Spray drifts up round the hub of our crop-spraying multirotor, and the electronics under its top plate need a cover that lifts out for service.

From the hub's centre, on the plate's top face: the hatch is an octagon 142 across flats. On the left and right a round-ended bay, 26 wide, extends it to 86 from the centre. Two 6.5 mm battery leads come up side by side through each bay, and rubber trim round the bay's end stands 1.2 high and 31 wide. The flight controller, 39 x 54, sits in the middle and stands 0.6 above the plate. Four spacers, 6 in diameter and 6 high, stand at ±60, ±60, and the battery tray rests on them.

There is no load beyond the tray's touch. We build 200 a year, and the lid should come off without fasteners of its own.

The tray already sits 6 mm above the plate, so it can hold the lid down. Four sleeves, 5.7 high, slip over the spacers and end 0.3 mm below their tops; with the tray off, the lid lifts away. Sleeves as high as the spacers would leave nothing for the print's tolerance of about 0.3 mm: one that came out tall would lift the tray off its spacer, and the tray's screws would then squeeze PA12, which creeps and lets them go slack. At 5.7 mm the lid can rise about 0.3 mm, which does no harm.

The cover is a 1 mm sheet, 152 across flats, which laps the hatch by 5 mm. Ribs rise 3 mm above it to keep it flat. Over the flight controller a shallow crown has its ceiling 3 mm above the plate, 2.4 mm clear of the case, and its top stays 2 mm under the tray. An 18 mm notch on each side passes the pair of leads, and the sheet stops short of the rubber trim.

Sleeves, crown and ribs on so thin a sheet would need a mould for only 200 a year, so I print it in PA12 powder. It sheds spray, but the notches stay open and it isn't a seal.

The part in CadQuery (millimetres):

```python
"""Hatch lid. Printed. It shuts the upper hub plate's hatch, and the battery tray holds it down by its four sleeves."""

from math import cos, hypot, pi
import cadquery as cq

ARM_COUNT = 8
POST_D = 6
BOX_WALL = 1
LID_R, LID_CROWN, LID_NOTCH_X, LID_NOTCH_W = 76, 3, 62, 18
PILOT_W = 39
PILOT_L = 54
LEAD_WAY_X = 73
LEAD_WAY_D = 26
STANDOFF_L = 6
SLEEVE_PLAY = 0.3  # so that a sleeve printed tall doesn't lift the tray off its spacer
STANDOFF_AT = 60

lid = cq.Workplane().polygon(ARM_COUNT, 2 * LID_R / cos(pi / ARM_COUNT)).extrude(BOX_WALL).edges("|Z").fillet(6)
lid = lid.union(
    cq.Workplane()
    .polarArray(hypot(STANDOFF_AT, STANDOFF_AT) - POST_D / 2, 45, 360, 4)
    .slot2D(2 * POST_D + 4, POST_D + 4)
    .extrude(BOX_WALL)
)
lid = lid.cut(  # for the battery leads
    cq.Workplane()
    .polarArray(LID_NOTCH_X + LID_NOTCH_W, 0, 360, 2)
    .slot2D(2 * LID_NOTCH_W, LID_NOTCH_W)
    .extrude(BOX_WALL)
)
lid = lid.cut(
    cq.Workplane()
    .polarArray(LEAD_WAY_X - 0.5 + LEAD_WAY_D / 2, 0, 360, 2)
    .rect(LEAD_WAY_D, LEAD_WAY_D + 8)
    .extrude(BOX_WALL)
)

for first, length in ((0, LID_NOTCH_X - 1), (45, hypot(STANDOFF_AT, STANDOFF_AT))):  # ribs keep it flat
    rib = cq.Workplane().rect(2 * length, BOX_WALL).extrude(LID_CROWN + BOX_WALL)
    for angle in (first, first + 90):
        lid = lid.union(rib.rotate((0, 0, 0), (0, 0, 1), angle))


def crown(inset):
    return (
        cq.Workplane()
        .rect(PILOT_W + 10 - 2 * inset, PILOT_L + 10 - 2 * inset)
        .extrude(LID_CROWN + BOX_WALL - inset)
        .edges("|Z")
        .fillet(6 - inset)
    )


lid = lid.union(crown(0)).cut(crown(BOX_WALL))  # a crown over the flight controller

lid = lid.union(
    cq.Workplane()
    .rarray(2 * STANDOFF_AT, 2 * STANDOFF_AT, 2, 2)
    .circle(POST_D / 2 + 1.4)
    .extrude(STANDOFF_L - SLEEVE_PLAY)
)
lid = lid.cut(
    cq.Workplane()
    .rarray(2 * STANDOFF_AT, 2 * STANDOFF_AT, 2, 2)
    .circle(POST_D / 2 + 0.25)
    .extrude(STANDOFF_L)
)

result = lid
```
